- Job: joins two frame bars at the lower right front of a small walking robot's torso.
- Datum: the point where the bars' axes meet. One bar runs level toward the robot's middle; the other rises outward. The angle between them is 109.5°.
- Both bars are 9.525 mm square aluminium tube with a 1.5 mm wall. The level bar ends 5 mm from the datum, the rising one 4.8 mm.
- Holes in the bars, front to back: level bar, M2.5 thread at 12 mm and plain 2.7 mm at 22 mm; rising bar, M2.5 thread at 10.3 mm.
- A waist plate lies 7 mm behind the bars' axes and takes a screw in line with the plain hole.
- Load: 56 N fore or aft at that screw (2.8 N m of waist torque over 50 mm).
- Room: a board clip sits on the rising bar from 22 mm outward.
- Indoors; falls happen. One a year.

The piece must hold two tubes at an odd angle and pass a screw to the plate behind. For a single piece, printing in ABS gives that angle without a fixture. It is printed on its front face, so the layers run round the bend instead of across it.

Both arms are sleeves 14 mm square with sockets of 9.825 mm, which leaves 2.1 mm of wall and 0.3 mm of play. The level arm is 27.5 mm long, because it must cover two screw places, and it grips 22.5 mm of tube. The rising arm stops at 14.5 mm, clear of the board clip, and grips 9.7 mm.

Three countersunk M2.5 holes run through from the front. Two screws bite in the tubes' own threads; the third passes through sleeve and tube into the waist plate. The inner bend has a 5 mm radius to spread the stress, and the socket mouths flare so that the tubes start easily.

The model, in build123d:

```python
"""Right bottom corner, drawn as the left one and mirrored.

x runs to the robot's left, y to its back, z up. The datum, where the bars' axes meet, lies at (-47, 0, 36).
"""

import math
from functools import cache
from build123d import *

Y = Vector(0, 1, 0)
CUT = Mode.SUBTRACT
BOTH = (1, -1)
SUNK_HEAD = {2: 3.8, 2.5: 4.7, 3: 5.5, 6: 13.44}
SUNK_LAND = {2: 0.3, 2.5: 0.3, 3: 0.3, 6: 0}
HOLE_PLAY = 0.3
TUBE = 9.525
SLEEVE, TUBE_PLAY = 14, 0.3
BASE_NODE, FLANK_NODE, SHOULDER_NODE, TOP_NODE = (47, 36), (78, 123.5), (78, 190), (48, 203)
BASE_MID, TOP_MID = (0, BASE_NODE[1]), (0, TOP_NODE[1])
REACH = 14.5
BASE_REACH = 27.5
BARS = {  # its line from node to node, its ends along that line, tapped holes, plain holes
    "top": (TOP_MID, TOP_NODE, (-46.5, 46.5), (), (-36, -26, 26, 36)),
    "bottom": (BASE_MID, BASE_NODE, (-42, 42), (-35, 35), (-25, 25)),
    "shoulder": (TOP_NODE, SHOULDER_NODE, (1.5, 28), (5.5, 23), ()),
    "side": (FLANK_NODE, SHOULDER_NODE, (1.5, 62), (8.5, 56.5), (30.5, 38)),
    "slant": (FLANK_NODE, BASE_NODE, (1.5, 88), (8.5, 82.5), (59.5, 66.5)),
    "strut": (FLANK_NODE, BASE_NODE, (1.5, 64), (8.5, 46, 58), ()),
}


def spot(axis, at, u, v):
    """The point u, v on the plane across an axis: (y, z) across X, (x, z) across Y, (x, y) across Z."""
    return Vector(at, u, v) if axis.X else Vector(u, at, v) if axis.Y else Vector(u, v, at)


def outline(axis, at, corners):
    """A sketch through corners (u, v) or (u, v, radius)."""
    face = Face(Wire.make_polygon([spot(axis, at, *c[:2]) for c in corners]))
    for c in corners:
        if len(c) > 2:
            face = face.fillet_2d(c[2], [min(face.vertices(), key=lambda p: (Vector(p) - spot(axis, at, *c[:2])).length)])
    return face


def prism(axis, a, b, corners, mode=Mode.ADD):
    extrude(outline(axis, a, corners), amount=b - a, dir=axis, mode=mode)


def section(profile):
    """The sketch of a turned shape, from (radius, z)."""
    return outline(Y, 0, profile)


def bores(out, at, centres, profile):
    """Turned holes in the face that looks along out."""
    with Locations(*[Plane(spot(out, at, *c), z_dir=out) for c in centres]):
        add(Solid.revolve(section(profile), 360, Axis.Z), mode=CUT)


def sunk_holes(out, at, centres, size, depth, above=0):
    head, r, land = SUNK_HEAD[size] / 2, (size + HOLE_PLAY) / 2, SUNK_LAND[size]
    top = max(above, 0.2)
    bores(out, at, centres, [(0, top), (head + 0.1, top), (head + 0.1, 0.1 - land), (r, r - head - land), (r, -depth), (0, -depth)])


def lead_in(plane, width, height, size=0.5):
    """Flares the mouth of a square-cornered pocket."""
    mouth = plane * Face.make_rect(width + 2 * size, height + 2 * size)
    for s in BOTH:
        loft([mouth, plane.offset(s * size) * Face.make_rect(width, height)], mode=CUT)


def along(a, b, s, off=0):
    """The point s from a toward b, and off to the left of that line."""
    u, v = (b[0] - a[0]) / math.dist(a, b), (b[1] - a[1]) / math.dist(a, b)
    return a[0] + u * s - v * off, a[1] + v * s + u * off


def bar_holes(name, kind, pick=slice(None)):
    a, b, _, tapped, plain = BARS[name]
    return [along(a, b, s) for s in (tapped if kind == "tapped" else plain)[pick]]


def sleeve_outline(a, node, b, reach_a, reach_b, inside=5, ends=()):
    """A corner's face: two arms from the node, given anticlockwise round the frame's left half."""
    half = SLEEVE / 2
    bend = math.atan2(b[1] - node[1], b[0] - node[0]) - math.atan2(node[1] - a[1], node[0] - a[0])
    mitre = half * abs(math.tan(bend / 2))
    return [(*along(node, a, reach_a, half), *ends), (*along(node, a, -mitre, half), 2), (*along(node, b, reach_b, -half), *ends),
            (*along(node, b, reach_b, half), *ends), (*along(node, a, mitre, -half), inside), (*along(node, a, reach_a, -half), *ends)]


def socket(name, y, mouth):
    """A bar's socket, flared where the bar leaves it: so far from its first node, or if negative from its second."""
    a, b, (start, end), _, _ = BARS[name]
    half = (TUBE + TUBE_PLAY) / 2
    prism(Y, y - half, y + half, [along(a, b, s, off) for s, off in ((start, half), (end, half), (end, -half), (start, -half))], CUT)
    lead_in(Plane(spot(Y, y, *along(a, b, mouth % math.dist(a, b))), x_dir=Y, z_dir=spot(Y, 0, *b) - spot(Y, 0, *a)), 2 * half, 2 * half)


@cache
def make_left_bottom_corner():
    with BuildPart() as corner:
        prism(Y, -SLEEVE / 2, SLEEVE / 2, sleeve_outline(BASE_MID, BASE_NODE, FLANK_NODE, BASE_REACH, REACH, ends=[1.2]))
        chamfer(corner.faces().sort_by(Axis.Y)[0].edges(), 0.5)
        socket("bottom", 0, -BASE_REACH)
        socket("slant", 0, -REACH)
        sunk_holes(-Y, -SLEEVE / 2, bar_holes("bottom", "plain", slice(1, 2)) + bar_holes("bottom", "tapped", slice(1, 2)) + bar_holes("slant", "tapped", slice(1, 2)), 2.5, SLEEVE)
    return corner.part


part = make_left_bottom_corner()

with BuildPart() as other:
    add(mirror(part, Plane.YZ, mode=Mode.PRIVATE))

result = other.part
```
